Output shaft of a micro servo: it carries the horn, the last gear, the end stop and the sensor drive. z is height above the case foot.

- Horn: standard 25-tooth, 4.95 mm spline, M2.5 screw. The case boss ends at z = 28.5; keep below 33.6.
- Bearings: 5 mm bore at z = 26.1 to 28.1, 2 mm bore at 16.4 to 18.9. End play 0.1 mm.
- Gear: 3.2 mm wide, from z = 22.7, fitted from above; its hole can suit the shaft.
- A neighbouring wheel of 4.48 mm radius turns 6 mm away, z = 21.1 to 22.5.
- Stops: two shoulders outside radius 3.2, z = 19 to 20.9, placed for an arm 1.2 mm thick at ±95 degrees. A fixed wall starts at radius 4.45.
- Sensor: 2 mm D-hole, flat 0.4 deep, z = 13.4 to 15.9, flat opposite the arm.

Stall is 1.07 N m with 107 N sideways at the horn. 2,000 a year.

Spline, gear seat, stop arm and flat would each need their own cut. Moulded from 420 stainless powder, they come in one shot, with 0.5 degrees of draft on spline and arm. The shaft is then tapped and hardened, and journals and seat are ground.

The gear sits on a hexagon, 5.41 mm over flats with corners rounded to 6.01, so it is driven by shape and not by friction alone. The stop arm reaches 4.1 mm radius, and its top is the gear's shoulder.

Below the gear the shank is 2.8 mm. The neighbouring wheel comes within 1.52 mm of the axis, which leaves about 0.1 mm.

The spline runs from z = 28.2 to 32, with 3.5 mm free above the boss. At its root, 4.3 mm round a 2.5 mm thread, stall torque gives 77 MPa. The thread is 4.5 mm deep. The tail ends at z = 14.2, with its flat 2 mm long.

CAD program (FreeCAD, mm):

```python
"""Output shaft. Spline, seat, stop tab and flat are moulded from metal powder, as no hob here is fine enough for the spline."""

import math
import FreeCAD as App
import Part
from FreeCAD import Vector

DECK_Z = 19  # gear deck, and seam of the top cover
CEILING_Z = 26.1
LEAD_IN = 0.2
DRILL_ANGLE = 140
PRESS = 0.01
END_PLAY = 0.1
WHEEL_GAP = 0.2
BORE_CHAMFER = 0.1
THIRD_W = 1.4
THIRD_Z = 21.1
SPLINE_TEETH, SPLINE_D, SPLINE_ROOT, SPLINE_LAND = 25, 4.95, 4.3, 0.13  # 25T micro servo spline
SPLINE_Z, SPLINE_TOP, SPLINE_CHAMFER = 28.2, 32, 0.35
HORN_D = 2.5
HORN_CORE = 2.05
HORN_THREAD_L = 4.5
HORN_CORE_L = 5.4
HORN_SINK = 2.9
OUTPUT_Z = THIRD_Z + THIRD_W + WHEEL_GAP
SEAT_D, SEAT_FLATS, SHANK_D = 6, 5.4, 2.8  # the gear is pressed on the ground flats and corners of a hexagon
DRAFT = 0.5
TAB_R, TAB_T, TAB_Z = 4.1, 1.2, 19.2
TAIL_Z, TAIL_FLAT, TAIL_FLAT_L = 14.2, 0.4, 2  # one flat drives the potentiometer
UPPER_BORE, UPPER_Z = 5, CEILING_Z  # MR85, the largest that the boss takes
LOWER_BORE, LOWER_WIDTH, LOWER_Z = 2, 2.5, DECK_Z - 2.6  # MR62


def polar(r, angle, z):
    return Vector(r * math.cos(angle), r * math.sin(angle), z)


def point_length(d):
    return d / 2 / math.tan(math.radians(DRILL_ANGLE / 2))


def turned(points):
    """The solid of revolution about Z of a closed (radius, z) profile."""
    outline = Part.makePolygon([Vector(r, 0, z) for r, z in points + points[:1]])
    return Part.Face(outline).revolve(Vector(0, 0, 0), Vector(0, 0, 1), 360)


def tab_outline(z, less=0.0):
    """The output's stop tab, on +y."""
    x, r = TAB_T / 2 - less, TAB_R - less
    y = math.sqrt(r**2 - x**2)
    a, b, c, d = Vector(-x, less, z), Vector(x, less, z), Vector(x, y, z), Vector(-x, y, z)
    return Part.Wire([
        Part.LineSegment(a, b).toShape(),
        Part.LineSegment(b, c).toShape(),
        Part.Arc(c, Vector(0, r, z), d).toShape(),
        Part.LineSegment(d, a).toShape(),
    ])


def seat_outline(z, over=0.0):
    """The output gear's socket, or so much larger across flats and corners."""
    r = (SEAT_D + over) / 2
    half = math.acos((SEAT_FLATS + over) / 2 / r)
    step = math.pi / 3
    edges = []
    for k in range(6):
        start, end = polar(r, k * step - half, z), polar(r, k * step + half, z)
        corner, following = polar(r, (k + 0.5) * step, z), polar(r, (k + 1) * step - half, z)
        edges.append(Part.LineSegment(start, end).toShape())
        edges.append(Part.Arc(end, corner, following).toShape())
    return Part.Wire(edges)


def draft_over(length):
    return length * math.tan(math.radians(DRAFT))


def spline_outline(z, less=0.0):
    step, land = 2 * math.pi / SPLINE_TEETH, SPLINE_LAND / SPLINE_D
    tip, root = SPLINE_D / 2 - less, SPLINE_ROOT / 2 - less
    tooth = [(root, land / 2 - step / 2), (tip, -land), (tip, land), (root, step / 2 - land / 2)]
    points = [polar(r, k * step + a, z) for k in range(SPLINE_TEETH) for r, a in tooth]
    return Part.makePolygon(points + points[:1])


def output_shaft_body(stock=0.0):
    """The shaft without its tapped hole; stock stands on the seat, the two journals and their shoulders."""
    shoulder, collar = LOWER_Z + LOWER_WIDTH - stock, UPPER_Z - END_PLAY + stock
    journal_r, tail_r = UPPER_BORE / 2 + stock, LOWER_BORE / 2 + stock

    spline = Part.makeLoft([spline_outline(SPLINE_Z), spline_outline(SPLINE_TOP, draft_over(SPLINE_TOP - SPLINE_Z))], True, True)
    top_r = SPLINE_D / 2 - SPLINE_CHAMFER
    spline = spline.common(Part.makeCone(top_r + SPLINE_D, top_r, SPLINE_D, Vector(0, 0, SPLINE_TOP - SPLINE_D)))

    seat = Part.Face(seat_outline(OUTPUT_Z, PRESS + 2 * stock)).extrude(Vector(0, 0, collar - OUTPUT_Z))
    seat = seat.makeChamfer(BORE_CHAMFER + 2 * stock, [e for e in seat.Edges if e.CenterOfMass.z > collar - 1e-4])

    core = turned([(0, TAIL_Z), (tail_r - LEAD_IN, TAIL_Z), (tail_r, TAIL_Z + LEAD_IN), (tail_r, shoulder), (SHANK_D / 2, shoulder),
                   (SHANK_D / 2 + draft_over(OUTPUT_Z - shoulder), OUTPUT_Z), (journal_r, OUTPUT_Z), (journal_r, SPLINE_Z), (0, SPLINE_Z)])
    tab = Part.makeLoft([tab_outline(TAB_Z, draft_over(OUTPUT_Z - TAB_Z)), tab_outline(OUTPUT_Z)], True, True)

    body = core.fuse(seat).fuse(tab).fuse(spline).removeSplitter()
    flat_y = TAIL_FLAT - LOWER_BORE / 2
    return body.cut(Part.makeBox(SHANK_D, SHANK_D, TAIL_FLAT_L, Vector(-SHANK_D / 2, flat_y - SHANK_D, TAIL_Z)))


core_z, thread_z = SPLINE_TOP - HORN_CORE_L, SPLINE_TOP - HORN_THREAD_L
horn_hole = turned([
    (0, core_z - point_length(HORN_CORE)),
    (HORN_CORE / 2, core_z),
    (HORN_CORE / 2, thread_z),
    (HORN_D / 2, thread_z),
    (HORN_D / 2, SPLINE_TOP - (HORN_SINK - HORN_D) / 2),
    (HORN_SINK / 2, SPLINE_TOP),
    (0, SPLINE_TOP),
])

result = output_shaft_body().cut(horn_hole)
Part.show(result)
```
